- Front landing leg of a 215 g folding drone; it also closes the motor pod from below and houses an antenna. Two per aircraft, 120,000 a year.
- Datum: motor axis, underside of the arm at height 0. The ground is 34.2 mm below.
- Pod recess: 16.8 mm diameter. Two screw posts, 5 mm each side of the axis on a line across the arm (4° off square), end 1.9 mm up; M1.6 screws pass through them into the motor.
- The motor's deck has its underside 5.4 mm up.
- Antenna: 27 mm long, the upper 14 mm of 2.6 mm diameter, the rest 1.0 mm, with a 0.8 mm lead leaving upward into the pod.
- With the arm folded, a hinge housing on the body reaches 2.0 mm past the motor axis toward the arm's outer end, from 10 mm below the arm downward.
- One leg may take a landing from half a metre first. Radio must pass through.

An antenna inside rules out metal, and hard landings call for a tough plastic: PC-ABS, moulded along the leg's own axis.

The leg starts 5.6 mm beyond the motor axis and leans 7.2° outward. Its inner face is 2.3 mm out at the top and moves away from the folded hinge housing lower down. It tapers from 6.5 to 5.1 mm square, so it leaves the tool easily.

The hollow is about 3.9 × 3.5 mm at its mouth and narrows downward; it takes the 2.6 mm antenna and ends above a closed foot.

A 16.2 mm disc, 1.0 mm thick, closes the pod and is clamped against the posts by the motor's own screws, so the leg needs no fasteners of its own. Two ribs rise to 0.05 mm below the motor's deck and pass a landing into it instead of bending the disc.

CAD program (FreeCAD, mm):

```python
"""Leg. The origin lies on its own axis, level with the arm's underside and 5.6 beyond the motor axis; z runs up the leg, 7.2 degrees off the motor axis."""

import math
import FreeCAD as App
import Part
from FreeCAD import Vector

SIDES = (1, -1)
DRAFT = math.tan(math.radians(0.7))
METRIC = 1.6
FRONT_HINGE = (23.1, -29.2, 34.2)
POD_ROOM = 16.8
POD_DECK = (5.4, 6.5)
POD_COVER = (0.9, 1.9)
GATE_FLAT = 7.7  # on the cover's rim, so that the gate's scar stays clear of the pod
LEG_AT, LEG_LEAN, LEG_TOP, LEG_TIP = 5.6, 7.2, 6.6, 5.1  # from the motor axis; degrees; across
MOTOR_HOLES = 5.0  # radius


def outline(x0, x1, y0, y1, radius=0, z=0, inset=0):
    """A rectangular wire with corners of that radius, anticlockwise, set in by inset, at height z."""
    (x0, x1), (y0, y1) = sorted((x0, x1)), sorted((y0, y1))
    x0, x1, y0, y1 = x0 + inset, x1 - inset, y0 + inset, y1 - inset
    if not radius:
        return Part.makePolygon([Vector(x0, y0, z), Vector(x1, y0, z), Vector(x1, y1, z), Vector(x0, y1, z), Vector(x0, y0, z)])
    r = max(radius - inset, 0.2)
    m = r * (1 - math.sqrt(0.5))
    bends = [
        (Vector(x0, y0 + r, z), Vector(x0 + m, y0 + m, z), Vector(x0 + r, y0, z)),
        (Vector(x1 - r, y0, z), Vector(x1 - m, y0 + m, z), Vector(x1, y0 + r, z)),
        (Vector(x1, y1 - r, z), Vector(x1 - m, y1 - m, z), Vector(x1 - r, y1, z)),
        (Vector(x0 + r, y1, z), Vector(x0 + m, y1 - m, z), Vector(x0, y1 - r, z)),
    ]
    edges = []
    for bend, following in zip(bends, bends[1:] + bends[:1]):
        edges.append(Part.Arc(*bend).toShape())
        edges.append(Part.LineSegment(bend[2], following[0]).toShape())
    return Part.Wire(edges)


def tapered(corners, *levels):
    """The outline lofted through levels (z, inset)."""
    return Part.makeLoft([outline(*corners, z=z, inset=inset) for z, inset in levels], True, True)


def block(x0, x1, y0, y1, z0, z1):
    return Part.makeBox(x1 - x0, y1 - y0, z1 - z0, Vector(x0, y0, z0))


def rib(x0, x1, y0, y1, root, tip):
    """A rib of that size at its tip, narrowing toward it by the draft."""
    return tapered((x0, x1, y0, y1), (root, -DRAFT * abs(tip - root)), (tip, 0))


def rod(x, y, z0, z1, d):
    return Part.makeCylinder(d / 2, z1 - z0, Vector(x, y, z0))


LEG_LENGTH = FRONT_HINGE[2] / math.cos(math.radians(LEG_LEAN))
LEG_PLACE = App.Placement(Vector(0, LEG_AT, 0), App.Rotation(Vector(1, 0, 0), LEG_LEAN))  # the leg's own z is its axis, along which it leaves the mould
LEVEL = LEG_PLACE.inverse()
COVER_CENTRE = LEVEL.multVec(Vector(0, 0, sum(POD_COVER) / 2))


def level_block(*sizes):
    """A block square to the motor axis."""
    return block(*sizes).transformed(LEVEL.toMatrix())


def leg_form():
    half = LEG_TOP / 2
    return tapered((-half, half, -half, half, 2.0), (-LEG_LENGTH - 1, (LEG_TOP - LEG_TIP) / 2), (3.5, 0))


disc = rod(0, COVER_CENTRE.y, -3, 5, POD_ROOM - 0.6).cut(block(GATE_FLAT, 9, -15, 9, -3, 5))  # it closes the pod from below

leg = leg_form()
leg = leg.cut(level_block(-9, 9, -9, 19, -0.1, 9))
leg = leg.cut(level_block(-9, 9, -9, 19, -50, -FRONT_HINGE[2]))
foot = min(leg.Faces, key=lambda f: f.CenterOfMass.z)
leg = leg.makeFillet(0.6, foot.Edges)

neck = leg_form().common(level_block(-9, 9, -9, 19, -1, POD_COVER[1] - 0.5))
cover = level_block(-9, 9, -9, 9, *POD_COVER).fuse(neck).removeSplitter()
leg = leg.fuse(disc.common(cover)).removeSplitter()

for s in SIDES:  # two ribs bear on the motor's deck, between the screws
    bearer = rib(s * 2.0, s * 3.05, -7.6, 1.2, -1, 7)
    bearer = bearer.common(level_block(-9, 9, -9, 9, POD_COVER[1] - 0.5, POD_DECK[0] - 0.05))
    leg = leg.fuse(bearer).removeSplitter()

for s in SIDES:
    leg = leg.cut(rod(s * MOTOR_HOLES, COVER_CENTRE.y, -3, 5, METRIC + 0.4))
leg = leg.cut(tapered((-2.0, 2.0, -2.2, 1.4, 1.0), (-LEG_LENGTH + 1.3, 0.6), (6.5, 0)))  # the antenna's room

result = leg.removeSplitter()
Part.show(result)
```
